A reducer in a robot's wrist is driven through a hollow input shaft. This gear sits on that shaft's end and takes the torque from a motor's pinion.

Datum: the shoulder on the input shaft; distances run toward its free end.
- Input shaft: seat 55 mm (ground 0.02 over), 20 long, ending flush with the shaft; shoulder 62 across; parallel key 8 × 7 × 16, sunk 4 in the shaft, in the middle of the seat.
- Pinion: 17 teeth, module 2, 22 wide, from −1 to 21; centre distance 84.
- Room: a wall at −4, another gear at 23, and a round housing of 160 mm. That other gear's pinion lies opposite this one's, also 84 from the axis: a 20 mm shaft, with teeth 38 mm across from 22 on.
- 102 N m peak in both directions, up to 1,700 rpm, in oil.
- 500 a year.

With 17 teeth on the pinion, 84 mm between centres and module 2, this gear has 67 teeth and is 138 mm across. That leaves 11 mm to the housing all round, and 5 mm to the shaft of the other pinion.

It is a plain disc, 20 mm wide, as long as its seat. Both faces are flat, with 4 mm to the wall, 3 mm to the next gear and 2 mm to that gear's pinion. A thinner web would save weight but add turning, and the gear turns at only a quarter of the motor's speed.

The bore is ground to 54.98 mm, so it grips the shaft by 0.04 mm and can't rock when the torque reverses. A broached keyway backs the press fit: the whole 102 N m would put 3.7 kN on the key.

The teeth are hobbed in 16MnCr5, the same steel that suits a small, heavily loaded pinion, and case-hardened against wear.

The part in FreeCAD (millimetres):

```python
"""A4 gear."""

import math

import FreeCAD as App
import Part
from FreeCAD import Vector

TIGHT = 0.02  # off the bore's diameter, for the press fit
LEAD_IN = 0.5
WRIST_MODULE = 2
WRIST_GEAR_TEETH = 67
WRIST_GEAR_W = 20
A4_INPUT_D = 55
BACKLASH = 0.12  # off each tooth's thickness; the flanks are honed after hardening
BIG_KEY_WIDTH, BIG_KEY_HEIGHT, BIG_KEY_SUNK = 8, 7, 4  # DIN 6885 A


def polar(radius, angle):
    return Vector(radius * math.cos(math.radians(angle)), radius * math.sin(math.radians(angle)), 0)


def keyway_top(d):
    return d / 2 + BIG_KEY_HEIGHT - BIG_KEY_SUNK + 0.3


def keyway(d, z0, z1):
    return Part.makeBox(keyway_top(d), BIG_KEY_WIDTH, z1 - z0, Vector(0, -BIG_KEY_WIDTH / 2, z0))


def half_tooth(module, teeth, radius, play=BACKLASH):
    """Half the angle, in degrees, that a 20 degree involute tooth covers at a radius."""
    pressure = math.radians(20)
    base = module * teeth / 2 * math.cos(pressure)
    involute = lambda a: math.tan(a) - a
    return math.degrees((math.pi / 2 - play / module) / teeth + involute(pressure) - involute(math.acos(min(base / radius, 1))))


def tooth_outline(module, teeth, root, tip):
    """A tooth lies on +X."""
    edges = []
    for k in range(teeth):
        spot = lambda r, side, k=k: polar(r, 360 * k / teeth + side * half_tooth(module, teeth, r))
        middle = (root + tip) / 2
        edges += [
            Part.Arc(spot(root, -1), spot(middle, -1), spot(tip, -1)).toShape(),
            Part.LineSegment(spot(tip, -1), spot(tip, 1)).toShape(),
            Part.Arc(spot(tip, 1), spot(middle, 1), spot(root, 1)).toShape(),
            Part.LineSegment(spot(root, 1), spot(root, -1, k + 1)).toShape(),
        ]
    return Part.Wire(edges)


# The blank's seam lies on -X, in a gap between two teeth
tip_r = WRIST_MODULE * (WRIST_GEAR_TEETH + 2) / 2
bore_r = (A4_INPUT_D - TIGHT) / 2
contour = [
    (tip_r, 0),
    (tip_r, WRIST_GEAR_W),
    (bore_r + LEAD_IN, WRIST_GEAR_W),
    (bore_r, WRIST_GEAR_W - LEAD_IN),
    (bore_r, LEAD_IN),
    (bore_r + LEAD_IN, 0),
]
points = [Vector(-r, 0, z) for r, z in contour]
blank = Part.Face(Part.makePolygon(points + points[:1])).revolve(Vector(0, 0, 0), Vector(0, 0, 1), 360)

root = WRIST_MODULE * (WRIST_GEAR_TEETH / 2 - 1.25)
tip = WRIST_MODULE * (WRIST_GEAR_TEETH / 2 + 1.15)
toothed = Part.Face(tooth_outline(WRIST_MODULE, WRIST_GEAR_TEETH, root, tip)).extrude(Vector(0, 0, WRIST_GEAR_W))

result = blank.common(toothed).cut(keyway(A4_INPUT_D, 0, WRIST_GEAR_W))
Part.show(result)
```
